The charging shaft of a spring mechanism runs in two needle bearings, one in each of two steel side plates. The plates are only 5 mm thick, while the bearings are 16 mm wide, 32 mm outside and 25 mm inside. Design the housing that holds a bearing in its plate; the same piece serves both.

Measured inward from the plate's outer face:

- The plate has a 38 mm hole.
- On the outside, parts on the shaft turn 0.2 mm off that face, so nothing may stand proud of it.
- On the inside, a flywheel runs 19 mm from that face and overlaps the housing's place.

The closing cam pushes the shaft with up to 12 kN, 44 mm from the middle of one bearing and 74.5 mm from the other. The nearer one takes 12 x 74.5 / 118.5 = 7.5 kN. Both bearings must be in line once the plates are joined. 2,000 a year.

A 5 mm plate can't hold a 16 mm bearing, so a turned boss carries it inward. A 38.05 mm spigot fills the plate's hole, and a 42 mm shoulder lies against the inner face.

The bearing's middle is 8 mm from the outer face and the plate's is 2.5 mm. The 7.5 kN therefore also tilts the boss, with 7.5 kN x 5.5 mm = 41 N m. I don't trust a 5 mm press fit with that, so the boss is welded in. That calls for S355, since leaded free-cutting steel welds badly.

Welding pulls the bore out of true, so the seat is fine bored afterwards, to 31.98 mm for a press fit. It is 16 mm deep, which leaves the bearing flush with the outer face, clear of the parts that turn there.

At the inner end a 2 mm lip stops the bearing. Its 27 mm hole clears the shaft by 1 mm all round. In all the boss is 18 mm long, 1 mm short of the flywheel.

The model, in CadQuery:

```python
"""Large boss. For the charging shaft."""

import cadquery as cq

PRESS = 0.05
DOWEL_FIT = 0.02  # holes for hard dowels and drawn cups are so much under
EDGE = 0.5
PLATE_T = 5
BEARINGS = {25: (32, 38, 42), 20: (26, 32, 36)}  # needle bearings HK2516, HK2010: outside, the boss's seat, its flange
BEARING_W, BOSS_L = {25: 16, 20: 10}, {25: 18, 20: 12}

shaft_d = 25
sizes = BEARINGS[25]
width = BEARING_W[25]
length = BOSS_L[25]
proud = 0

bore, seat, flange = sizes
boss = (
    cq.Workplane("XY")
    .circle((seat + PRESS) / 2)
    .extrude(proud + PLATE_T)
    .faces(">Z")
    .workplane()
    .circle(flange / 2)
    .extrude(length - proud - PLATE_T)
    .faces(">Z")
    .workplane()
    .hole(shaft_d + 2)
    .faces("<Z")
    .workplane()
    .hole(bore - DOWEL_FIT, width)
    .faces("<Z or >Z")
    .edges()
    .chamfer(EDGE)
)

result = boss
```
